A robot in the shape of a standing figure needs a shoe that hides where its leg tube meets the deck. One shape serves left and right, so 4,000 are needed a year. Datum: the deck's surface on the tube's axis; sizes in mm.

- Tube 20 × 20, upright; a 5 mm cable rises 43 behind it.
- The deck's opening has a rim 5 high, 50.6 × 87.6 outside, centred 10 behind the axis.
- The leg's shell ends 46.3 up at its sides, 49.3 in front and 47.9 behind; there it is 64 wide and reaches from 28 ahead to 60 behind.
- Holes for screws from below: 55 ahead and 60 behind. Deck and chassis are 11.5 thick together.
- Room: a wheel guard 50 to the outer side, a post's skirt 162 ahead.
- No body weight rests on it, but it is in full view and gets kicked and splashed.

Nothing rests on the shoe, so a 2.5 mm shell of injection-moulded ABS will do, and 4,000 a year pay for the mould. It is 84 mm wide, which leaves 8 mm to the wheel guard, and 232 mm long, with a 22 mm toe that rises to a level ankle 46 mm up. That leaves 0.3 mm under the leg's shell at its sides, 3.3 mm in front and 1.9 mm behind.

The ankle has an opening of 40 × 62 mm. It passes tube and cable and stays hidden under the leg, which is larger all round. But the ankle is level, and without a lip a splash that runs in under the leg would drop through the opening, inside the deck's rim. So a lip stands round the opening, 5 mm high like that rim and 1.5 mm thick. It measures 44 × 66 mm outside, which fits inside the leg's 64 × 88 mm, and its top is 51 mm up, 1.7 mm above the leg's lower edge even in front.

Two bosses hang from the roof down to the deck. A 45 mm screw from below ends 33.5 mm up. The first 21 mm of each boss is bored wide, so the screw cuts its thread only in the last 12.5 mm and the mould's core pin is stepped and stiffer. Round each boss the wall is thinned to 1.75 mm, so that no sink mark shows on the instep.

The model, in CadQuery:

```python
"""Foot. z = 0 is the deck's surface, the toe points to -y, and the tube's axis is at y = -30."""

import math
import cadquery as cq

WALL = 2.5
DRAFT = 1.5
MID = 1.45
BIG = 3.5  # tapping screws for shells
PILOT = 2.8
BOSS_FLOOR, RELIEF, RELIEF_DRAFT = 1.75, 2, 10  # the wall is thinned to 0.7 of itself under a boss and so far round it
FOOT_W, TOE_Y, HEEL_Y, TOE_H, ANKLE_H = 84, -174, 58, 22, 46
FOOT_BOSSES = (-85, 30)
UPSTAND = 5  # height of the lip round the ankle's opening


def peg(x, y, z0, z1, d, draft):
    """A round peg of diameter d at z0, which grows by its draft toward z1."""
    length = abs(z1 - z0)
    end = d / 2 + length * math.tan(math.radians(draft))
    return cq.Workplane(obj=cq.Solid.makeCone(d / 2, end, length, cq.Vector(x, y, z0), cq.Vector(0, 0, z1 - z0)))


def pad(x, y, z0, z1, w, h, r, draft=DRAFT):
    """A rectangle with round corners at z0, which grows by its draft toward z1."""
    plane = cq.Plane(origin=(x, y, z0), xDir=(1, 0, 0), normal=(0, 0, z1 - z0))
    outline = cq.Sketch().rect(w, h).vertices().fillet(r)
    return cq.Workplane(plane).placeSketch(outline).extrude(abs(z1 - z0), taper=-draft)


def boss(x, y, tip, root, screw, lead):
    """A screw boss from its tip to beyond the wall, cored through. It starts with a wider lead, which steps its core pin."""
    start = tip + math.copysign(lead, root - tip)
    return (
        peg(x, y, tip, root, 2 * screw - 0.4 - 2 * lead * math.tan(math.radians(0.55)), 0.55)
        .cut(peg(x, y, start, root, PILOT, -0.55))
        .cut(peg(x, y, start, tip, screw + 0.15, 0.55))
    )


def relief(room, x, y, screw=BIG):
    """A dish inside a skin that shows, round the root of a boss, down to room. The root is then no thicker than the plain wall, and draws no sink mark."""
    reach = 12
    line = cq.Edge.makeLine(cq.Vector(x, y, 1), cq.Vector(x, y, 60))
    root = max(v.Z for v in line.intersect(room.val()).Vertices())
    d = 2 * (screw + RELIEF - reach * math.tan(math.radians(RELIEF_DRAFT)))
    return peg(x, y, root + reach, max(root - 2 * reach, 1), d, RELIEF_DRAFT).intersect(room)


def foot_form(inset):
    """A shoe that stands on z = 0: flat toe, rising instep, level ankle."""
    top = ANKLE_H - inset
    side = [(TOE_Y - 9, 0), (HEEL_Y + 9, 0), (HEEL_Y + 9, top), (-80, top), (TOE_Y - 9, TOE_H - 2 - inset)]
    return (
        cq.Workplane("YZ")
        .polyline(side)
        .close()
        .extrude(FOOT_W, both=True)
        .edges(cq.selectors.NearestToPointSelector((0, -80, top)))
        .fillet(90 - inset)
        .intersect(pad(0, (TOE_Y + HEEL_Y) / 2, 0, 60, FOOT_W - 2 * inset, HEEL_Y - TOE_Y - 2 * inset, 14 - inset, -2))
        # the whole upper rim, without the lines across the instep
        .edges()
        .filter(
            lambda e: e.BoundingBox().zmin > 5
            and (abs(e.Center().x) > 1 or not TOE_Y + 9 < e.Center().y < HEEL_Y - 9)
        )
        .fillet(8 - inset)
    )


def ankle_opening():
    return pad(0, -13, ANKLE_H - 8, ANKLE_H + UPSTAND + 1, 40, 62, 8)


def ankle_lip():
    """Keeps a splash under the leg out of the opening, which is cut through it and leaves a wall of 1.5 at its top."""
    return pad(0, -13, ANKLE_H + UPSTAND, ANKLE_H - 1, 40 + 3.6, 62 + 3.6, 8 + 1.8)


foot = foot_form(0).cut(foot_form(WALL))

room = foot_form(BOSS_FLOOR)
for y in FOOT_BOSSES:
    foot = foot.cut(relief(room, 0, y))

# bosses are cut off in the middle of the wall that they stand on
middle = foot_form(MID)
for y in FOOT_BOSSES:
    foot = foot.union(boss(0, y, 0, 50, BIG, 21).intersect(middle))

foot = foot.union(ankle_lip()).cut(ankle_opening())

result = foot
```
